A 16 kg battery pack, 300 x 230 mm in plan and 185 high, stands on two pads on the painted metal floor of a mobile robot that drives over gravel. A screwed-down tray presses on the pack from above with its underside 188 mm over the floor, so the pads must fill the 3 mm that remain, take up the pack's height tolerance and keep it from rattling. The pads lie along the pack, 75 mm to each side of its middle, must stay under it and in place while it is lowered in, and may meet condensation; 300 are needed a year.

The gap is fixed, so the pad has to be thicker than the gap and springy. I use closed-cell foam 4.5 mm thick, squeezed by a third to 3 mm. It then still presses when the pack is slightly low, and it doesn't soak up water.

Each pad is 280 x 40 mm, which keeps it 10 mm inside the pack's ends. Two of them carry 157 N on 22,400 mm², or 7 kPa. That is little for such foam, so the tray's screws do most of the squeezing.

The foam is bought with an adhesive back, so the pads can't shift as the pack comes down. They are laser-cut from sheet, which needs no cutting die. The corners have a 5 mm radius, so they don't peel.

CAD program (CadQuery, mm):

```python
"""Battery pad."""

import cadquery as cq

BATTERY = (300, 230, 185)
PAD_T = 4.5

result = (
    cq.Workplane("XY")
    .rect(BATTERY[0] - 20, 40)
    .extrude(PAD_T)
    .edges("|Z")
    .fillet(5)
)
```
